- A robot's drive wheel turns in an open arch. This part stands behind the wheel and keeps fingers and carton scraps out of the body, also over the top of the tyre.
- Datum: chassis top, below the wheel's axis; x outward from the robot's middle.
- Wheel: 74 mm diameter, x 174 to 203, axis 12 mm up; it rises 2.5 mm and drops 2.8 mm.
- Motor drum, 54 mm diameter, passes through the part's plane and is already fitted when the part goes on from above.
- Chassis: M4 nuts at x 158.5, 38.5 mm to each side of the axis; the plate is cut away for the motor, 62 mm wide.
- A 1 mm backing plate is screwed on at x 170.5, with M3 at 36 mm to each side, 35 mm up.
- The body's cover starts at x 186, 57 mm up.
- Push by a hand: 50 N at the top.
- Yearly need: 6,000.

A plate with a foot and a lip is natural work for laser and brake, in 2 mm aluminium 5052-H32, which bends without cracking.

The part must drop over a fitted motor, so its opening is a slot 62 mm wide that runs out through the foot. The round end leaves 4 mm about the drum, and about 1.8 mm when the wheel is fully up. Two legs of 15 mm remain, each with a foot and a 4.5 mm hole.

The upright ends 57 mm above the chassis in a lip, which reaches out to x 182.5. It covers the inner part of the tyre and stays 3.5 mm above it at full rise.

A push of 50 N at the top bends the legs at the foot: 50 x 55 / (2 x 15 x 2² / 6) = 138 MPa, under the alloy's yield of about 190.

Two M3 threads in the sheet take the backing plate, so no nuts are needed behind it.

The part in CadQuery (millimetres):

```python
"""Wheel guard.

The part's x = 0 is the upright's outer face, 170.5 mm from the robot's middle, and its z = 0 is the chassis top.
The constants that end in _Z, and the second value of ARCH_SCREW_AT, are heights above the floor.
"""

import cadquery as cq

WHEEL_D = 74
AXLE_Z = WHEEL_D / 2
CHASSIS_Z = 20
CHASSIS_T = 5
BASE_Z = CHASSIS_Z + CHASSIS_T
SHEET_T = 2
MOTOR_GAP_W = 62
GUARD_W, GUARD_TOP_Z, GUARD_LIP, FOOT_L, FOOT_HOLE = 92, 82, 14, 19, 12
ARCH_SCREW_AT = (36, 60)
GUARD_SCREW_Y = 38.5


def guard_sheet():
    """Its feet point to -x from the upright's outer face; its lip shuts the wheel arch against fingers and dirt."""
    t = SHEET_T
    top = GUARD_TOP_Z - BASE_Z
    lip_end = GUARD_LIP - t
    sheet = (
        cq.Workplane("XZ")
        .moveTo(-FOOT_L, 0)
        .lineTo(-2 * t, 0)
        .tangentArcPoint((0, 2 * t), relative=False)
        .lineTo(0, top - 2 * t)
        .tangentArcPoint((t, top - t), relative=False)
        .lineTo(lip_end, top - t)
        .lineTo(lip_end, top)
        .lineTo(t, top)
        .tangentArcPoint((-t, top - 2 * t), relative=False)
        .lineTo(-t, 2 * t)
        .tangentArcPoint((-2 * t, t), relative=False)
        .lineTo(-FOOT_L, t)
        .close()
        .extrude(GUARD_W / 2, both=True)
        .edges("|Z and (<X or >X)")
        .fillet(4)
    )
    motor_gap = (
        cq.Workplane("YZ")
        .center(0, AXLE_Z - BASE_Z - 30)
        .slot2D(60 + MOTOR_GAP_W, MOTOR_GAP_W, 90)
        .extrude(FOOT_L + 1, both=True)
    )
    foot_holes = (
        cq.Workplane("XY")
        .center(-FOOT_HOLE, 0)
        .pushPoints([(0, -GUARD_SCREW_Y), (0, GUARD_SCREW_Y)])
        .circle(2.25)
        .extrude(2 * t, both=True)
    )
    return sheet.cut(motor_gap).cut(foot_holes)


arch_holes = (
    cq.Workplane("YZ")
    .center(0, ARCH_SCREW_AT[1] - BASE_Z)
    .pushPoints([(-ARCH_SCREW_AT[0], 0), (ARCH_SCREW_AT[0], 0)])
    .circle(1.5)
    .extrude(2 * SHEET_T, both=True)
)

result = guard_sheet().cut(arch_holes)
```
